In a telescopic camera arm, each sliding tube of anodised aluminium is guided sideways by a pair of pads. A pad lies in a 20.1 mm hole through a side plate. Measured from the tube's side, the plate's inner face is 10 mm away and a cover behind the pad is 20 mm away. Behind one pad of each pair the cover is recessed by 1.5 mm, and the pad rests on the tip of an M8 set screw through it, drawn at the same 20 mm. This screw sets the play. The pair together should leave about 0.3 mm of play. Stopping a fast pan presses up to 900 N onto one pad while the tube may be sliding. If a rope fails, a 4 mm high stop on the tube's side runs against the pad's flank. Dust and rain are normal. At four to a crane, that makes 600 a year.

The pad slides on anodised aluminium without grease and in the wet, so I choose acetal, turned from 20 mm rod. Acetal takes up little water, so the pad won't swell tight in its hole.

It is a plain cylinder, 19.85 mm long. That is 0.15 mm less than the room between cover and tube, so a pair has 0.3 mm of play. Both ends carry a 0.5 mm chamfer, which leads the pad into its hole and keeps its edge from scraping the tube. The flat face that remains is 19 mm across: 900 / 284 = 3.2 N/mm², light for acetal. The set screw's flat tip is only 5.5 mm across: 900 / 23.8 = 38 N/mm² on that pad's back. That is below acetal's yield of about 65 N/mm², but it may leave a slight dent, which the screw can take up.

The solid flank gives the emergency stop the full 20 mm of material to run against. With both ends alike, the pad can go in either way round. Turning a worn pad doesn't bring back its length: the set screw takes up the wear of the pair.

CAD program (build123d, mm):

```python
"""Side pad."""

from functools import cache
from build123d import *

LEAD = 0.5
GUIDE_PLAY = 0.3
OUTER = (96, 116, 4, 4)
MIDDLE = (76, 96, 3, 4)
PLATE_T = 12
SIDE_PAD_D = 20
COVER_T = 2


def face_of(corners, bevel=False):
    """A face through corners (x, y); a third number rounds that corner, or chamfers it."""
    points = [Vector(*c[:2]) for c in corners]
    path = []
    for k, (here, corner) in enumerate(zip(points, corners)):
        if bevel and len(corner) > 2:
            path += [here + (other - here).normalized() * corner[2] for other in (points[k - 1], points[(k + 1) % len(points)])]
        else:
            path.append(here)
    turning = sum(a.X * b.Y - b.X * a.Y for a, b in zip(path, path[1:] + path[:1]))
    face = Face(Wire.make_polygon(path if turning > 0 else path[::-1]))
    for here, corner in zip(points, corners):
        if not bevel and len(corner) > 2:
            face = face.fillet_2d(corner[2], [face.vertices().sort_by_distance(here)[0]])
    return face


def spun(corners):
    return Solid.revolve(Plane.XZ * face_of(corners, bevel=True), 360, Axis.Z)


def turned(corners, at=Location(), mode=Mode.ADD):
    """Revolves a profile of (radius, height) or (radius, height, chamfer) into the open part."""
    add(at * spun(corners), mode=mode)


@cache
def make_side_pad():
    """Guides the sliding tube sideways, and meets its stop block. The origin is at the cover's end; the tube lies toward -z."""
    length = PLATE_T - COVER_T + (OUTER[0] - MIDDLE[0] - GUIDE_PLAY) / 2
    with BuildPart() as p:
        turned([(0, 0), (SIDE_PAD_D / 2, 0, LEAD), (SIDE_PAD_D / 2, -length, LEAD), (0, -length)])
    return p.part


result = make_side_pad()
```
